The steel hull of an outdoor robot is closed by a screwed-on sheet deck, and this part keeps rain and disinfectant mist out of the joint. The hull's flat upper face is 464 mm wide and 820 mm long, round an opening of 400 × 766 mm. From the middle of that opening, with y forward, M5 screws stand at x = ±218 at eight places 97.5 mm apart from y = −345, at y = 395 on x = 0, ±97.5 and ±195, and at y = −395 on x = ±195. Each screw clamps the deck onto a washer 12 mm across and 1.6 mm thick that lies on the hull, so the gap at the screws is 1.6 mm. Between the two rear screws the tank's basket, with walls 44 mm high on a 3 mm plate, is screwed onto the 2 mm deck. The deck comes off for service; 100 seals are needed a year.

The washers set the gap, so the seal only has to fill it and never carries the screws' clamping force. I choose closed-cell foam 2.5 mm thick. Squeezed to 1.6 mm it gives up 36% of its height, enough to follow a welded hull's unevenness without bowing the sheet deck between screws 97.5 mm apart. The two rear screws stand 390 mm apart, and the foam would bow bare sheet up there until most of its squeeze was gone. The basket's walls hold the sheet flat, so the joint is tight only with the basket screwed on.

It is cut in one piece from sheet, because joints at the corners would be the first places to leak. The outline is 462 × 819.8 mm, 1 mm inside the hull's sides, so no foam shows or catches there. The opening repeats the hull's 400 × 766 mm.

The 23 holes are 12.4 mm, which drops the foam round the washers with 0.2 mm of room. The narrowest strip left is 5.8 mm, between the end rows' holes and the opening. A laser needs no cutting die, which suits 100 a year. The foam must then be free of chlorine, such as EPDM: neoprene and PVC foams give off hydrogen chloride under a laser.

The part in OpenSCAD (millimetres):

```openscad
// Deck gasket. The middle of the hull's opening lies at x = 0, y = 425, and the gasket's underside on z = 0.

$fn = 96;

WASHER_M6 = [6.4, 12, 1.6];
SLIP = 0.2;  // room all round each washer
HULL_X = 232;
HULL_MID = 425;
RIM_LENGTH = 819.8;
RIM_OPENING = [400, 766];
FOAM_T = 2.5;  // the deck is screwed down on washers in its foam gasket; both are bonded to the rim
DECK_PITCH = 97.5;
DECK_SCREWS = [
    for (s = [-1, 1], k = [0:7]) [s * 218, 80 + k * DECK_PITCH],
    for (k = [-2:2]) [k * DECK_PITCH, 820],
    for (k = [-2, 2]) [k * DECK_PITCH, 30]
];

module rounded_rectangle(size, r) {
    offset(r = r)
        square([size[0] - 2 * r, size[1] - 2 * r], center = true);
}

module gasket() {
    linear_extrude(height = FOAM_T)
        difference() {
            translate([0, HULL_MID])
                difference() {
                    rounded_rectangle([2 * HULL_X - 2, RIM_LENGTH], 3);
                    rounded_rectangle(RIM_OPENING, 10);
                }
            for (p = DECK_SCREWS)
                translate(p)
                    circle(r = WASHER_M6[1] / 2 + SLIP);
        }
}

gasket();
```
